The cover closes the encoder at the back of a servo motor and carries its cable connector. Datum: the motor's flat rear face, on the shaft axis.

1. Rear face: flat to radius 57 mm, with four M4 threads on a 100 mm circle, on the diagonals.
2. Under the cover: an encoder 77 mm across at its foot; with its cable loop it stands 22 mm high.
3. Connector, facing up: flange 21 mm square, four M2.5 x 8 screws on a 15.5 mm square, a body 11 mm across reaching 10 mm inward, and 16 mm standing out with its 0.8 mm gasket. It must end within 65 mm of the axis.
4. Length available behind the rear face: 26 mm.
5. IP67 with coolant splash, and opened for service.
6. 6,000 a year.

It must seal on two faces at right angles and come off again without damage. That suits a die casting in A380, with a side core for the connector opening and machining only on the seals and threads.

The cup has a 77.6 mm bore, just over the encoder's foot, and 2.5 mm walls. It is 26 mm long outside and 23.5 mm deep inside, so the cable loop clears. Its 4 mm flange is 92 mm across, with ears only at the four screws. A groove 1.5 mm deep holds a 2 mm O-ring, squeezed by a quarter; the flange still meets the motor metal to metal, so screw force cannot crush the seal.

The connector sits on a 24 mm wide pad milled flat 47 mm above the axis, which puts its end at about 63 mm. The M2.5 threads are blind, 6 mm deep, so no water can follow them inside.

The model, in CadQuery:

```python
"""Encoder cover. z = 0 lies on the motor's rear face; z points to the rear, and y is up."""

import math
import cadquery as cq

STOCK = 0.6  # left on cast faces for machining
DRAFT_OUT, DRAFT_IN, DRAFT_DEEP = 1.5, 3, 2
PITCH = {2.5: 0.45, 3: 0.5, 4: 0.7, 5: 0.8}
CLEARANCE = {2.5: 2.7, 3: 3.2, 4: 4.5, 5: 5.5}
DRILL_POINT = 140
FLANGE = 130
BODY_LENGTH = 213
FRAME_AT, FRAME_L = 16, 135
REAR_AT = FRAME_AT + FRAME_L
REAR_L = 36
SIGNAL = dict(holes=15.5, m=2.5, tap=6)
ENCODER_AT = REAR_AT + REAR_L
CAP_BORE, CAP_WALL, CAP_FLANGE_D, CAP_FLANGE_T, CAP_EAR_R, CAP_R = 77.6, 2.5, 92, 4, 5.5, 4
CAP_PCD = 100
CAP_M = 4
CAP_RING = (82, 2)  # O-ring, bore and cord
CAP_GROOVE = (CAP_RING[0], CAP_RING[0] + 2.7 * CAP_RING[1], 0.75 * CAP_RING[1])  # inside, outside, depth
CAP_L = BODY_LENGTH - ENCODER_AT
CAP_PAD_W, CAP_PAD_AT, SIGNAL_AT, SIGNAL_HOLE, SIGNAL_HOLE_DEPTH = 24, 47, 12, 12, 12
UP = (True, True, False)


def tan(degrees):
    return math.tan(math.radians(degrees))


def polar(radius, degrees):
    return radius * math.cos(math.radians(degrees)), radius * math.sin(math.radians(degrees))


def corners_of(wide, high):
    return [(sx * wide / 2, sy * high / 2) for sx, sy in ((1, 1), (-1, 1), (-1, -1), (1, -1))]


def turned(points):
    """Half a section through the axis, in (radius, z), revolved about z."""
    return cq.Workplane("XZ").polyline(points).close().revolve(360, (0, 0, 0), (0, 1, 0))


def drill_depth(m, tapped):
    return tapped + 2 * PITCH[m]


def tapped_hole(m, depth):
    """A blind thread that goes down from z = 0."""
    core, floor = (m - PITCH[m]) / 2, drill_depth(m, depth)
    return turned([(0, 0), (m / 2 + 0.2, 0), (m / 2, -0.2), (m / 2, -depth), (core, -depth), (core, -floor), (0, -floor - core / tan(DRILL_POINT / 2))])


SIGNAL_SEAT = cq.Plane(origin=(0, CAP_PAD_AT, SIGNAL_AT), xDir=(-1, 0, 0), normal=(0, 1, 0))


def cap_flange():
    """The flange's outline: a disc with four ears, blended by fillets."""
    r, ear, blend = CAP_FLANGE_D / 2, CAP_EAR_R, 3
    root = math.sqrt((r + blend) ** 2 - (ear + blend) ** 2)  # where the fillet meets the ear's side
    spread = math.degrees(math.asin((ear + blend) / (r + blend)))  # where it meets the disc

    def on_ear(along, across, degrees):
        (ax, ay), (cx, cy) = polar(along, degrees), polar(across, degrees + 90)
        return ax + cx, ay + cy

    plan = cq.Workplane("XY", origin=(0, 0, -STOCK)).moveTo(*on_ear(root, -ear, 45))
    for a in (45, 135, 225, 315):
        plan = (
            plan.lineTo(*on_ear(CAP_PCD / 2, -ear, a))
            .threePointArc(polar(CAP_PCD / 2 + ear, a), on_ear(CAP_PCD / 2, ear, a))
            .lineTo(*on_ear(root, ear, a))
            .tangentArcPoint(polar(r, a + spread), relative=False)
            .threePointArc(polar(r, a + 45), polar(r, a + 90 - spread))
            .tangentArcPoint(on_ear(root, -ear, a + 90), relative=False)
        )
    return plan.close()


def cap_room():
    r, deep = CAP_BORE / 2, CAP_L - CAP_WALL
    room = turned([(0, -STOCK), (r, -STOCK), (r - (deep + STOCK) * tan(DRAFT_DEEP), deep), (0, deep)])
    return room.edges(">Z").fillet(CAP_R - CAP_WALL)


def cap_casting():
    r, top = CAP_BORE / 2 + CAP_WALL, CAP_PAD_AT + 1
    flange = cap_flange().extrude(CAP_FLANGE_T + STOCK, taper=DRAFT_IN)
    body = turned([(0, 0), (r, 0), (r - CAP_L * tan(DRAFT_OUT), CAP_L), (0, CAP_L)]).edges(">Z").fillet(CAP_R)
    pad = (
        cq.Workplane("XY", origin=(0, (30 + top) / 2, -STOCK))
        .rect(CAP_PAD_W, top - 30)
        .extrude(2 * SIGNAL_AT, taper=DRAFT_OUT)
    )
    signal_hole = (
        cq.Workplane("XZ", origin=(0, CAP_PAD_AT + 2, SIGNAL_AT))
        .circle((SIGNAL_HOLE + 1) / 2)
        .extrude(SIGNAL_HOLE_DEPTH + 2, taper=DRAFT_IN)
    )
    screw_holes = (
        cq.Workplane("XY", origin=(0, 0, -STOCK))
        .polarArray(CAP_PCD / 2, 45, 360, 4)
        .circle((CLEARANCE[CAP_M] + 0.5) / 2)
        .extrude(CAP_FLANGE_T + STOCK, taper=DRAFT_IN)
    )
    return flange.union(body).union(pad).cut(cap_room()).cut(signal_hole).cut(screw_holes)


cover = (
    cap_casting()
    .cut(cq.Workplane("XY", origin=(0, 0, -5)).box(FLANGE, FLANGE, 5, centered=UP))
    .cut(cq.Workplane("XY").circle(CAP_GROOVE[1] / 2).circle(CAP_GROOVE[0] / 2).extrude(CAP_GROOVE[2]))
    .cut(cq.Workplane(SIGNAL_SEAT).box(2 * CAP_PAD_W, 2 * CAP_L, 5, centered=UP))
)
thread = tapped_hole(SIGNAL["m"], SIGNAL["tap"]).val()
for x, y in corners_of(SIGNAL["holes"], SIGNAL["holes"]):
    cover = cover.cut(cq.Workplane(obj=thread.moved(cq.Location(SIGNAL_SEAT) * cq.Location((x, y, 0)))))

result = cover
```
